One side wall of a short belt conveyor that brings cartons to a gantry, on the side where the drum motor's cable leaves. Datum: the head drum's axis, x toward the tail, z up.

- It rests on two cross beams, each 76.2 mm wide, centred at x = -324 and 1,159. Their tops are at z = -64.2.
- The drum motor's axle is 25 mm in diameter, with two flats 20 mm apart at this end. It must be held against 24 N m and go in with its cable attached.
- The tail drum is held by an M12 screw at x = 1,375 and must move 12 mm each way to tension the belt.
- A tunnel guard takes M6 screws at x = 1,270 and 1,430, z = 60.
- Carton guides lie on its top edge at z = 80.
- Four queued cartons weigh 140 kg; each wall bears half.
- 24 a year.

The drum motor settles the shape. Its cable and gland cannot be threaded through a hole, so the wall has a notch open at the top, 20.3 mm wide. The axle drops in, its flats stop it from turning, and it rests 12.6 mm below the axis.

The notch leaves only 51.6 mm of height below it. Queue and motor give about 83 N m there; over 2.8 cm³ that is 30 MPa, so 6.35 mm S235 plate is enough. It also takes an M6 thread for the tunnel guard directly.

The wall is a flat laser cut, 1,829 mm long and 144 mm high. Its lower edge sits on both beams and is welded to them. Its upper edge lies at the height of the carton guides.

At the tail, a slot 13.5 mm high gives the M12 screw its 12 mm each way.

The model, in build123d:

```python
"""Infeed drive side, drawn flat: x runs from the head drum's axis toward the tail, y is the height (the brief's z), and z is the plate's thickness."""

from collections import namedtuple
from build123d import *

Box3 = namedtuple("Box3", "w h wall")  # a hollow section, or a solid bar if wall is 0
GAUGE = 6.35
CLEAR = {6: 6.6, 8: 9, 10: 11, 12: 13.5}  # clearance holes
COLUMN = Box3(101.6, 152.4, 4.8)
TIE = Box3(101.6, 76.2, 3.2)


def grid(xs, ys):
    return [(x, y) for x in xs for y in ys]


def both(v, about=0):
    return about - v, about + v


def shifted(points, *centres):
    return [(x + u, y + v) for u, v in centres for x, y in points]


AXLE_D = 25
DRUM_FLATS = 20
FRAME_D = 2940
COLUMN_Y = (COLUMN.h / 2, 1381, FRAME_D - COLUMN.h / 2)
TAKE_UP = 12
INFEED_Z, INFEED_DRUMS, INFEED_BEAM_Z, INFEED_GUIDE = 755, (1705, 3080), 640, 835
INFEED_END = 3160
TUNNEL_SCREWS = grid((2975, 3135), [815])


def plate(outline, thickness, holes=(), windows=(), corner=0):
    """A flat cut, from z = 0 up. holes: (diameter, points); windows: (xs, ys, corner radius)."""
    with BuildPart() as cut:
        with BuildSketch() as flat:
            Polygon(*outline, align=None)
            if corner:
                fillet(flat.vertices(), corner)
            for xs, ys, r in windows:
                with Locations((sum(xs) / 2, sum(ys) / 2)):
                    RectangleRounded(xs[1] - xs[0], ys[1] - ys[0], r, mode=Mode.SUBTRACT)
            for d, points in holes:
                with Locations(*points):
                    Circle(d / 2, mode=Mode.SUBTRACT)
        extrude(amount=thickness, dir=(0, 0, 1))
    return cut.part


def slot(xs, y, d):
    """A window for a screw that slides between xs."""
    return (xs[0] - d / 2, xs[1] + d / 2), both(d / 2, y), d / 2 - 0.5


def span(ends):
    return ends[1] - ends[0]


driven = True

(front, rear), (low, high) = (y - INFEED_DRUMS[0] for y in (COLUMN_Y[1] - 50, INFEED_END)), (z - INFEED_Z for z in (INFEED_BEAM_Z + TIE.w / 2, INFEED_GUIDE))
half, floor = DRUM_FLATS / 2 + 0.15, -AXLE_D / 2 - 0.1
notch = [(half, high), (half, floor), (-half, floor), (-half, high)] if driven else []
holes = [(6, shifted(TUNNEL_SCREWS, (-INFEED_DRUMS[0], -INFEED_Z)))] + ([] if driven else [(CLEAR[12], [(0, 0)])])

result = plate([(front, low), (rear, low), (rear, high), *notch, (front, high)], GAUGE, holes, [slot(both(TAKE_UP, span(INFEED_DRUMS)), 0, CLEAR[12])])
```
